Left wall of a 120 kg circuit breaker's welded frame, 1,500 a year. Outer face at x -290; y runs back from the truck's front face, z up from the base plane.
- It closes the end of a folded sheet whose outside runs from the roof at z 485 down y 171 to z 271, slopes to y 217, z 120, then back to y 394.
- It stands on the truck at z 48, on M12 bolts at x -260, y 100 and 375. The truck's beam fills y 0 to 25 up to z 49.
- A 30 mm shaft is threaded in at y 136, z 176.
- M5 fixings at y 41, z 274 and 449, and y 86, z 130, 280 and 460; M8 at z 102, y 287 and 354; M5 earth stud at y 110, z 362.
- A spring bridge welded inside presses down with 430 N.
- A hook 28 across lifts half the breaker near the top.

Laser-cut S235 of 3 mm follows the folded sheet's outside, so the sheet butts against its inner face, flush at the rim, for welding. The foot is bent inward by 45 mm from the outer face and takes the M12 bolts in 13.5 mm holes. It stops at y 27, 2 mm behind the beam.

The shaft's hole is 40, a size that a stock plug closes afterwards. The lifting hole is 32 at y 137, z 449, which leaves 20 mm of plate above it. Half of 120 kg is 589 N, so tear-out stress is 589 / (2 × 20 × 3) = 5 MPa.

The M5 fixings get 5.5 mm clearance holes, with weld nuts behind them because 3 mm is thin for a thread that is undone at service. The earth stud is tapped straight into the plate and locked with a nut. Reachable edges are broken by 0.3 before the frame is powder coated.

CAD program (build123d, mm):

```python
"""Left side plate. x = 0 is its outer face, which stands at x -290 in the breaker; y and z are the breaker's."""

import math
from build123d import *

SIDES = (-1, 1)
SHEET = 3
CLEAR = {3: 3.4, 4: 4.5, 5: 5.5, 6: 6.6, 8: 9, 10: 11, 12: 13.5, 16: 17.5}
EDGE_BREAK = 0.3  # on pieces too large to tumble
BEAM_D = 25
TRAY_TOP = 48
TRAY_LIP_X = 245
TRUCK_BOLTS = [(s * 260, y) for s in SIDES for y in (100, 375)]  # standard truck holes, 520 by 275
FRAME_X, FRAME_FRONT, FRAME_BACK, ROOF_Z = 290, 8, 394, 485
WALL_Y, KNEE_Z, DECK_Y, DECK_Z = 171, 271, 217, 120
LIFT_HOLE, LIFT_D = (137, 449), 32
SIDE_HOLES = {-1: [(117, 234), (103, 113), (104, 412)], 1: [(112, 430), (112, 420), (144, 385), (141, 277), (105, 110), (184, 133)]}
BOND_SCREW = (110, 362)
PLATE_T = 4
SILL_TOP = TRAY_TOP + SHEET + PLATE_T
COVER_BOLTS = [(41, 449), (41, 274)]
BAFFLE_SCREWS = [(86, z) for z in (130, 280, 460)]
SHUTTER_Z = 118
SHUTTER_BOLT_YS, SHUTTER_ROW = (287, 354), 16
SHAFT_D = 30
ROCKER = (226, 86)
MAIN = (136, 176)
CAM = (85, 395)
THROW = 30


def outline(points):
    """A closed outline through (u, v) or (u, v, corner radius); ("arc", (u, v)) bows the side that it stands in."""
    corners = []
    for k, point in enumerate(points):
        if point[0] == "arc":
            corners[-1][3] = Vector(*point[1])
            continue
        here = Vector(*point[:2])
        if len(point) < 3 or not point[2]:
            corners.append([here, None, here, None])
            continue
        a, b = [(Vector(*p[:2]) - here).normalized() for p in (points[k - 1], points[(k + 1) % len(points)])]
        half = math.acos(a.dot(b)) / 2
        leg = point[2] / math.tan(half)
        corners.append([here + a * leg, here + (a + b).normalized() * point[2] * (1 / math.sin(half) - 1), here + b * leg, None])
    with BuildSketch(mode=Mode.PRIVATE) as sketch:
        with BuildLine():
            for (start, middle, end, bow), following in zip(corners, corners[1:] + corners[:1]):
                if middle is not None:
                    ThreePointArc(start, middle, end)
                if bow is not None:
                    ThreePointArc(end, bow, following[0])
                elif (following[0] - end).length > 1e-6:
                    Line(end, following[0])
        make_face()
    return sketch.sketch


def folded(points, thick, radius=None):
    """The section of a sheet that is folded along this middle line; the inside radius is one thickness unless given."""
    radius, line = radius or thick, [Vector(*p) for p in points]
    ways = [(b - a).normalized() for a, b in zip(line, line[1:])]
    faces = {1: [], -1: []}
    for point, before, after in zip(line, ways[:1] + ways, ways + ways[-1:]):
        mitre = Vector(-before.Y - after.Y, before.X + after.X) / (1 + before.dot(after))
        bend = before.cross(after).Z
        for side in SIDES:
            corner = point + mitre * side * thick / 2
            faces[side].append((corner.X, corner.Y, 0 if abs(bend) < 1e-9 else radius if bend * side > 0 else radius + thick))
    return outline(faces[-1] + faces[1][::-1])


def cut_edges(sheet, thick, holes_over=25):
    """The edges that a hand meets on a folded sheet: its rim and its open holes. They are raw as it comes from the laser."""
    leaves = [face for face in sheet.faces().filter_by(GeomType.PLANE) if 2 * face.area > thick * face.outer_wire().length]
    bends = sheet.faces().filter_by(GeomType.CYLINDER).edges().filter_by(GeomType.LINE)
    return [edge for leaf in leaves for wire in leaf.wires() if wire.length > math.pi * holes_over for edge in wire.edges() if edge not in bends]


def circles(holes):
    """Circles from (centre, diameter)."""
    with BuildSketch(mode=Mode.PRIVATE) as sketch:
        for centre, diameter in holes:
            with Locations(centre):
                Circle(diameter / 2)
    return sketch.sketch


def each(centres, diameter):
    return [(centre, diameter) for centre in centres]


def between(u0, u1, v0, v1, radius=0):
    return outline([(u0, v0, radius), (u1, v0, radius), (u1, v1, radius), (u0, v1, radius)])


def at_x(x):
    """The (y, z) plane at x; it extrudes to the right."""
    return Plane.YZ.offset(x)


def at_y(y):
    """The (x, z) plane at y; it extrudes to the front."""
    return Plane.XZ.offset(-y)


def at_z(z):
    return Plane.XY.offset(z)


raw = False
side = -1
raw = raw

foot = TRAY_TOP + SHEET / 2
holes = [(LIFT_HOLE, LIFT_D), (ROCKER, 15)] + each(SIDE_HOLES[side], 4) + each(COVER_BOLTS + BAFFLE_SCREWS, CLEAR[5])
holes += each([(y, SHUTTER_Z - SHUTTER_ROW) for y in SHUTTER_BOLT_YS], CLEAR[8])
holes += [(MAIN, 40)] + [(BOND_SCREW, 5)] * (side < 0)  # the main shaft is threaded in on the left, and driven out from the right
with BuildPart() as plate:
    extrude(at_x(-SHEET) * outline([(FRAME_FRONT, foot + 10), (FRAME_BACK, foot + 10), (FRAME_BACK, DECK_Z, 5), (DECK_Y, DECK_Z, 3), (WALL_Y, KNEE_Z, 3), (WALL_Y, ROOF_Z, 5), (FRAME_FRONT, ROOF_Z)]), SHEET)
    extrude(at_y(FRAME_BACK) * folded([(-SHEET / 2, foot + 10), (-SHEET / 2, foot), (TRAY_LIP_X - FRAME_X, foot)], SHEET), FRAME_BACK - FRAME_FRONT)
    extrude(at_x(0) * between(0, BEAM_D + 2, 0, SILL_TOP + 1), -FRAME_X, mode=Mode.SUBTRACT)  # the foot ends behind the beam
    extrude(at_x(-SHEET) * circles(holes), SHEET, mode=Mode.SUBTRACT)
    extrude(at_z(TRAY_TOP) * circles(each([(x - FRAME_X, y) for x, y in TRUCK_BOLTS if x > 0], CLEAR[12])), SHEET, mode=Mode.SUBTRACT)
    if side < 0:
        mirror(about=Plane.YZ, mode=Mode.REPLACE)
    else:  # the cam shaft and its crank pin go in here
        with BuildSketch(at_x(-SHEET)):
            with Locations((CAM[0], CAM[1] + THROW / 2)):
                SlotCenterToCenter(THROW, SHAFT_D + 2, rotation=90)
        extrude(amount=SHEET, mode=Mode.SUBTRACT)
    if not raw:
        chamfer(cut_edges(plate, SHEET, holes_over=0), EDGE_BREAK)

result = plate.part
```
